A plug-in power unit is built in an open steel tray; this part closes its top and rear.

Datum: x from the unit's face, y from its middle, z from its underside.

- Tray walls: inner faces at y = ±24.25, tops at z = 39.2. Behind x = 334 the walls turn inward, to 43.9 mm apart at their ends. The case ends at x = 342 and must stay within z = 40.
- M2.5 countersunk screws come in through the walls at z = 34.3: x = 88 and 321 on the -y side, 95 and 321 on the +y side. They need threads here.
- A fan fills x = 28.3 to 76.3, y = -17.7 to 22.3, up to z = 40.
- Beside it a tray tab, x = 29.5 to 48.5, underside at z = 39, can hold the front end down.
- Parts stand close to the +y wall from x = 113 to 295.
- Cooling air enters at the rear, above a board at z = 5 to 6.6.
- 50 g at most; 4,000 a year.

The mass limit picks the metal. The developed sheet is about 16,700 mm², which at 0.8 mm weighs 36 g in aluminium and 105 g in steel. I use 5052-H32, turret-punched and bent at a radius of one thickness.

The front needs no screw. A narrow strip runs forward beside the fan and ends in a tongue, sloped down 30°, that hooks under the tray's tab.

Flanges go down inside the walls, with collars that lengthen the M2.5 threads from 0.8 to 1.7 mm. On the +y side there are only two short flanges, x = 85 to 105 and 302 to 328, because tall parts fill the space between. The -y flange is split in two.

The rear is bent down to z = 11.5, clear of the board. It has 28 holes of 5 × 5 mm with 1 mm webs, 700 mm² for the air.

CAD program (FreeCAD, mm):

```python
"""Cover."""

import math
import FreeCAD as App
import Part
from FreeCAD import Vector

SHEET, RELIEF = 0.8, 1  # case sheet, the slit beside a flange
MODULE_W = 50.5
MODULE_H = 40
MODULE_L = 342
LEAD_IN_L = 8
REAR_W = 43
TAPER_X = MODULE_L - LEAD_IN_L
HALF = MODULE_W / 2
TRAY = 1
INNER = HALF - TRAY
FAN = 40
FAN_Y = 2.3
FAN_EDGE = FAN_Y - FAN / 2 - 0.2
FINGER_X = 51.5
COVER_X = 77.5
COVER_FLANGES = {-1: [(65, 158), (184, TAPER_X - 6)], 1: [(85, 105), (302, TAPER_X - 6)]}
FLANGE_DEPTH, SIDE_SCREW_Z = 9.5, 34.3
COVER_SCREWS = [(88, -1), (321, -1), (95, 1), (321, 1)]
GRILLE, GRILLE_PITCH, GRILLE_Z = 5, 6, 12
THREADS = {2.5: (0.45, 2.9, 0.9), 3: (0.5, 3.4, 1)}  # pitch, clearance hole, collar height


def about(middle, size):
    return middle - size / 2, middle + size / 2


def block(x, y, z):
    """A box between two values on each axis."""
    size = [abs(b - a) for a, b in (x, y, z)]
    return Part.makeBox(*size, Vector(min(x), min(y), min(z)))


def bent(plane, span, line, t=SHEET, r=SHEET):
    """Sheet along a middle line drawn on a plane, between two values on the third axis."""
    start, corner, end = (Vector(a, b, 0) for a, b in line)
    u, v = (corner - start).normalize(), (end - corner).normalize()
    turn = u.cross(v).normalize()
    nu, nv = turn.cross(u), turn.cross(v)  # towards the inside of the bend
    middle = (nu + nv).normalize()
    centre = corner - u * ((r + t / 2) * math.tan(u.getAngle(v) / 2)) + nu * (r + t / 2)

    def at(point, normal, distance):
        p = point + normal * distance
        return Vector(p.x, span[0], p.y) if plane == "XZ" else Vector(span[0], p.x, p.y)

    a, b = at(start, nu, t / 2), at(centre, nu, -r)
    c, d = at(centre, nv, -r), at(end, nv, t / 2)
    e, f = at(end, nv, -t / 2), at(centre, nv, -r - t)
    g, h = at(centre, nu, -r - t), at(start, nu, -t / 2)
    outline = [
        Part.LineSegment(a, b),
        Part.Arc(b, at(centre, middle, -r), c),
        Part.LineSegment(c, d),
        Part.LineSegment(d, e),
        Part.LineSegment(e, f),
        Part.Arc(f, at(centre, middle, -r - t), g),
        Part.LineSegment(g, h),
        Part.LineSegment(h, a),
    ]
    face = Part.Face(Part.Wire([curve.toShape() for curve in outline]))
    length = span[1] - span[0]
    return face.extrude(Vector(0, length, 0) if plane == "XZ" else Vector(length, 0, 0))


def collars(body, places, d, t=SHEET):
    """Tapped collars drawn out of the sheet."""
    for point, normal in places:
        body = body.fuse(Part.makeCylinder((d + t) / 2, THREADS[d][2], point, normal))
        body = body.cut(Part.makeCylinder(d / 2, 3, point - normal * 1.5, normal))
    return body


COVER_COLLARS = [
    (Vector(x, s * (INNER - SHEET), SIDE_SCREW_Z), Vector(0, -s, 0)) for x, s in COVER_SCREWS
]

roof, zone, top = MODULE_H - SHEET / 2, 2 * SHEET, (MODULE_H - SHEET, MODULE_H)
tongue, slope = FAN_EDGE - 3.5, math.radians(30)

finger = block((FINGER_X, COVER_X), (-HALF, FAN_EDGE), top)
corners = [
    edge
    for edge in finger.Edges
    if edge.BoundBox.ZLength > SHEET / 2 and edge.BoundBox.XMax < FINGER_X + 0.1
]
finger = finger.makeFillet(1.5, corners)
cover = block((COVER_X, TAPER_X), about(0, MODULE_W), top).fuse(finger)
cover = cover.fuse(
    bent(
        "XZ",
        about(tongue, 3.5),
        [
            (FINGER_X + 1, roof),
            (FINGER_X - 1, roof),
            (FINGER_X - 1 - 5 * math.cos(slope), roof - 5 * math.sin(slope)),
        ],
    )
)

for s, spans in COVER_FLANGES.items():
    for span in spans:
        wall = s * (INNER - SHEET / 2)
        cover = cover.cut(
            block((span[0] - RELIEF, span[1] + RELIEF), (s * (INNER - zone - 0.5), s * HALF), top)
        )
        cover = cover.fuse(
            bent("YZ", span, [(s * (INNER - 3), roof), (wall, roof), (wall, MODULE_H - FLANGE_DEPTH)])
        )

cover = cover.fuse(
    bent(
        "XZ",
        about(0, REAR_W),
        [(TAPER_X - 1, roof), (MODULE_L - SHEET / 2, roof), (MODULE_L - SHEET / 2, GRILLE_Z - 0.5)],
    )
)
grille = [
    block(
        about(MODULE_L, 3),
        about((i - 3) * GRILLE_PITCH, GRILLE),
        about(GRILLE_Z + (j + 0.5) * GRILLE_PITCH + 0.3, GRILLE),
    )
    for i in range(7)
    for j in range(4)
]
cover = cover.cut(Part.makeCompound(grille))
cover = collars(cover, COVER_COLLARS, 2.5)

result = cover.removeSplitter()
Part.show(result)
```
